I need the sliding post that carries a push handle on our rollator. It telescopes in an oval upright with a 51 × 28 mm inside; a collar at the upright's end and a foot on the post will be made to fit your section.

A 22 mm steel handlebar enters the post's top, toward the front. A 5 mm brake cable must run down inside the post, past the handlebar. At the highest setting the post stands 141 mm out of the upright. A 5 mm latch pin comes in from behind, sloping down at 43 degrees from square. Its upper edge meets the post's back 12 mm below the upright's end, and goes 7 mm deep along the slope. Grip height must change by 70 mm at least, in steps of 30 mm at most.

The worst load is 600 N down on the grip's end, 225 mm behind the post where it leaves the upright. Plan on 6,000 a year.

The section has to hold a round bar and a cable side by side and stay the same along its length, so it is an extrusion in 6063-T6, sawn and drilled. Outside it is a 45 × 26 mm oval. In front is a round channel of 22.2 mm for the handlebar; behind it is a separate room for the cable.

The load bends the post with 600 × 225 = 135 N·m. With walls of about 2 mm, and a latch hole taken out, the section modulus is about 2,000 mm³: 68 MPa, far below yield.

Five 5.5 mm holes, 25 mm apart, slope like the pin and give 100 mm of travel. They open into the cable's room, where the pin's tip stops short of the cable. The post is 244 mm long, so 103 mm stay in the upright at the highest setting. A 5 mm cross hole near each end pins foot and handlebar.

The part in FreeCAD (millimetres):

```python
"""Handle post. z runs up along it, from its lower end at z = 34; at the highest setting the upright's end is at z = 137. The front is toward -x."""

from math import sqrt
import FreeCAD as App
import Part
from FreeCAD import Vector

TUBE_D = 22
POST_DEEP = 45
POST_WIDE = 26
POST_V = 34
POST_TOP = 278
NOTCH_V, NOTCH_D, NOTCH_PITCH, NOTCHES = 125, 5.5, 25, 5
LATCH_SLOPE = 43
POST_PINS = (POST_V + 9, 272)  # through the foot and through the handlebar
BAR_U = (POST_WIDE - POST_DEEP) / 2
POST_WALL = 2
NOTCH = App.Placement(
    Vector(POST_DEEP / 2, 0, NOTCH_V), App.Rotation(Vector(0, 1, 0), 90 - LATCH_SLOPE)
)  # the upper edge of the lowest one

length = POST_TOP - POST_V


def extruded_loop(x, y, left_x, right_x, end_x):
    """Solid over the post's length: sides at -y and y from x to end_x, closed by arcs through left_x and right_x."""
    a, b = Vector(x, -y, POST_V), Vector(end_x, -y, POST_V)
    c, d = Vector(end_x, y, POST_V), Vector(x, y, POST_V)
    wire = Part.Wire([
        Part.LineSegment(a, b).toShape(),
        Part.Arc(b, Vector(right_x, 0, POST_V), c).toShape(),
        Part.LineSegment(c, d).toShape(),
        Part.Arc(d, Vector(left_x, 0, POST_V), a).toShape(),
    ])
    return Part.Face(wire).extrude(Vector(0, 0, length))


# a round channel in front takes the handlebar, the room behind it the brake cable
channel = Part.makeCylinder(TUBE_D / 2 + 0.1, length, Vector(BAR_U, 0, POST_V))

room_y = POST_WIDE / 2 - POST_WALL
corner_x = BAR_U + sqrt((POST_WIDE / 2) ** 2 - room_y ** 2)
cable_room = extruded_loop(
    corner_x, room_y, BAR_U + POST_WIDE / 2, POST_DEEP / 2 - POST_WALL, -BAR_U
)
corners = [e for e in cable_room.Edges if e.CenterOfMass.x < corner_x + 0.01]
cable_room = cable_room.makeFillet(1.2, corners)

post = extruded_loop(BAR_U, POST_WIDE / 2, -POST_DEEP / 2, POST_DEEP / 2, -BAR_U)
post = post.cut(channel).cut(cable_room)

# slanting notches for the latch
notch = Part.makeCylinder(
    NOTCH_D / 2,
    11,
    NOTCH.multVec(Vector(NOTCH_D / 2, 0, 1)),
    NOTCH.Rotation.multVec(Vector(0, 0, -1)),
)
for k in range(NOTCHES):
    post = post.cut(notch.translated(Vector(0, 0, k * NOTCH_PITCH)))

# cross holes for the pins
for v in POST_PINS:
    pin = Part.makeCylinder(5 / 2, 2 * POST_WIDE, Vector(BAR_U, -POST_WIDE, v), Vector(0, 1, 0))
    post = post.cut(pin)

result = post
Part.show(result)
```
